- End piece between the forearm tube of a robot and the cast bend at its elbow.
- Datum: z = 0 at the end of the bend's collar, z toward the tube.
- Bend's collar: bore 82 mm, z −11 to 0. Ten countersunk holes for M4 at z −5.5, the first at 18°, then every 36°. At 0° a slot 3.1 mm wide runs from z 0 to −5.8.
- A 94 mm sealing band lies over that collar; its lip presses on a face at z 0, radius 46.
- Tube: 74 mm outside, bored to 67.6 for 26 mm, its end at z 19. At 0° a keyway 3.04 wide, 1.9 deep and 6 long.
- Four wires and a plug of 7.4 × 9.6 mm pass through.
- Peak load 250 Nm in bending or twist; splashes outside.
- 3,000 a year.

Every surface but the holes is round, so the collar is turned from 6061-T6, then drilled, tapped and anodised.

Its spigot enters the bend with 0.05 mm of play on the radius. The wall there is 7 mm, enough for M4 threads. In bending, the most loaded of the ten screws takes 2 × 250/(10 × 0.041) = 1,220 N. A 3 mm dowel at z −3.8 finds the slot and sets the angle before any screw goes in. Its hole is drilled through.

The tube end is a land of 67.5 mm, 25 mm long, bonded with a 0.05 mm glue line. At 250 Nm the glue sees 250,000/(π × 33.75² × 25) = 2.8 MPa. A second dowel, 4 mm past the shoulder, fits the keyway.

The land's 3.75 mm wall is the thinnest long section and reaches about 22 MPa, dowel hole aside. Outside, a cone with an 8 mm radius leads from the 94 mm band to the 74 mm tube.

The part in CadQuery (millimetres):

```python
"""Elbow collar."""

import cadquery as cq

LEAD = 0.4
PRESS = 0.015
BOND = 0.05
SPIGOT_PLAY = 0.05


class ELBOW:
    r, gap, length, spigot_r = 47, 11, 11, 41
    bolt, bolts, dowel_depth = 4, 10, 8


DOWEL = 3
DOWEL_LEN = 8
DOWEL_SET = 3.8


class LAP:
    bored, dowel_at, corner = 0.3, 4, 0.8


class FORE:
    r, wall, land, cone, blend, flare = 37, 3.5, 4, 15, 8, 19
    lap, bore_r = 25, 30


def drill(body, r, angles, z, d, depth):
    """Radial holes, from the radius r inwards."""
    hole = cq.Workplane("YZ", origin=(r - depth, 0, z)).circle(d / 2).extrude(depth)
    for angle in angles:
        body = body.cut(hole.rotate((0, 0, 0), (0, 0, 1), angle))
    return body


def evenly(count, first=0):
    return [first + k * 360 / count for k in range(count)]


lap_bore_r = FORE.r - FORE.wall + LAP.bored
lap_r = lap_bore_r - BOND
spigot = ELBOW.spigot_r - SPIGOT_PLAY
spigot_bore = ELBOW.spigot_r - 7
foot = 0.4 - ELBOW.gap
top = FORE.flare + FORE.lap

elbow_collar_outside = [
    (spigot - LEAD, foot),
    (spigot, foot + LEAD),
    (spigot, 0),
    (ELBOW.r - LEAD, 0),
    (ELBOW.r, LEAD),
    (ELBOW.r, FORE.land),
    (FORE.r, FORE.cone),
    (FORE.r, FORE.flare),
    (lap_r, FORE.flare),
    (lap_r, top - LAP.corner),
    (lap_r - LAP.corner, top),
]
elbow_collar_bore = [
    (spigot_bore + LEAD, foot),
    (spigot_bore, foot + LEAD),
    (spigot_bore, FORE.land + 3),
    (FORE.bore_r, FORE.cone - 3),
    (FORE.bore_r, top),
]

collar = (
    cq.Workplane("XZ")
    .polyline(elbow_collar_outside + elbow_collar_bore[::-1])
    .close()
    .revolve(360, (0, 0), (0, 1))
    .edges(cq.selectors.NearestToPointSelector((0, 0, FORE.cone)))
    .fillet(FORE.blend)
)

# Collar screws and dowel in the spigot
collar = drill(collar, ELBOW.spigot_r, evenly(ELBOW.bolts, 180 / ELBOW.bolts), -ELBOW.gap / 2, ELBOW.bolt, 9)
collar = drill(collar, ELBOW.spigot_r, [0], ELBOW.length - DOWEL_SET - ELBOW.gap, DOWEL - PRESS, ELBOW.dowel_depth)

# Dowel in the bonded land
collar = drill(collar, lap_bore_r, [0], FORE.flare + LAP.dowel_at, DOWEL - PRESS, DOWEL_LEN)

result = collar
```
